In a pick-and-place unit, a horizontal ram carries a small vertical lift with a gripper below it. This part connects the two.

- Datum: the ram's axis at its end face.
- Ram: 10 mm wide and 45 mm high, with M5 threads in its end 12 mm above and below the axis.
- Lift: 42 mm wide, its middle 22 mm to the left of the ram's as one looks at the ram's end. Its back needs a mounting face 10 mm in front of the ram's end. Two M4 screws come through it, 85 and 135 mm above the axis; its body starts at 65 mm.
- Below the body, a plate on the lift's rods travels down to 2 mm below the axis, with its edge 1 mm from that mounting face.
- Load: if a finger strikes something, 120 N along the ram, 52 mm below the axis.
- 20 a year.

A struck finger loads this part hardest. At the lift's lower screw the moment is 120 x (85 + 52) = 16.4 N m. A flat aluminium plate 54 mm wide and 10 mm thick fills the gap between ram and lift and, less the screw's 4 mm hole, sees 20 MPa. At half the thickness it would bend eight times as far. Aluminium also keeps weight off the end of the ram.

The width covers both the lift's body and the ram beside it. The height runs from the ram's lower edge to 150 mm above its axis, past the upper lift screw.

The lift's plate passes 1 mm in front of the face, over part of the upper ram screw's head. Both M5 heads are therefore sunk in counterbores 5.5 mm deep. The lift's M4 threads go straight through. All is milled and drilled from flat stock.

CAD program (build123d, mm):

```python
"""Upright. y is the height; the ram's axis is at x = -22, y = 900, and the lift's middle at x = 0. The face z = 0 lies on the ram's end, and z = -10 takes the lift."""

from build123d import *

GUIDE_Z = 900
RAM_Y = -22
UPRIGHT_T, UPRIGHT_LOW, UPRIGHT_TOP = 10, 878, 1050  # thickness, lower and upper edge
LIFT_SCREWS = (985, 1035)
CLEAR = {3: 3.4, 4: 4.5, 5: 5.5, 6: 6.6, 8: 9}
COUNTERBORE = {4: (8, 4.5), 5: (10, 5.5), 6: (11, 6.5), 8: (14, 8.5)}
PX = (1, 0, 0)
UP = (0, 0, 1)
DOWN = (0, 0, -1)
HANGING = (Align.CENTER, Align.CENTER, Align.MAX)
BOTH = (-1, 1)


def facing(point, z, x=None):
    """A place at point whose z axis points along z."""
    x = x or (PX if abs(Vector(z).normalized().X) < 1e-6 else Vector(UP).cross(Vector(z)))
    return Plane(origin=point, x_dir=x, z_dir=z).location


def outline(corners):
    """A sketch through corners (x, y), or (x, y, radius) where they are rounded."""
    with BuildSketch() as sketch:
        Polygon(*[c[:2] for c in corners], align=None)
        for x, y, r in (c for c in corners if len(c) == 3):
            fillet(sketch.vertices().sort_by_distance((x, y, 0))[0], r)
    return sketch.sketch


def frame_of(x0, y0, x1, y1, r):
    return outline([(x0, y0, r), (x1, y0, r), (x1, y1, r), (x0, y1, r)])


def slab(sketch, plane, start, end, mode=Mode.ADD):
    """Extrudes a sketch, laid on plane, from start to end along the plane's normal."""
    extrude(plane.offset(start) * sketch, amount=end - start, dir=plane.z_dir, mode=mode)


def holes(points, out, d, depth):
    """Holes into the face that looks along out."""
    with Locations(*[facing(p, out) for p in points]):
        Cylinder(d / 2, depth, align=HANGING, mode=Mode.SUBTRACT)


def counterbored(points, out, d, through):
    holes(points, out, CLEAR[d], through)
    holes(points, out, *COUNTERBORE[d])


with BuildPart() as upright:
    slab(frame_of(-32, UPRIGHT_LOW, 22, UPRIGHT_TOP, 4), Plane.XY, -UPRIGHT_T, 0)
    counterbored([(RAM_Y, GUIDE_Z + k * 12, -UPRIGHT_T) for k in BOTH], DOWN, 5, UPRIGHT_T)
    holes([(0, z, 0) for z in LIFT_SCREWS], UP, 4, UPRIGHT_T)

result = upright.part
```
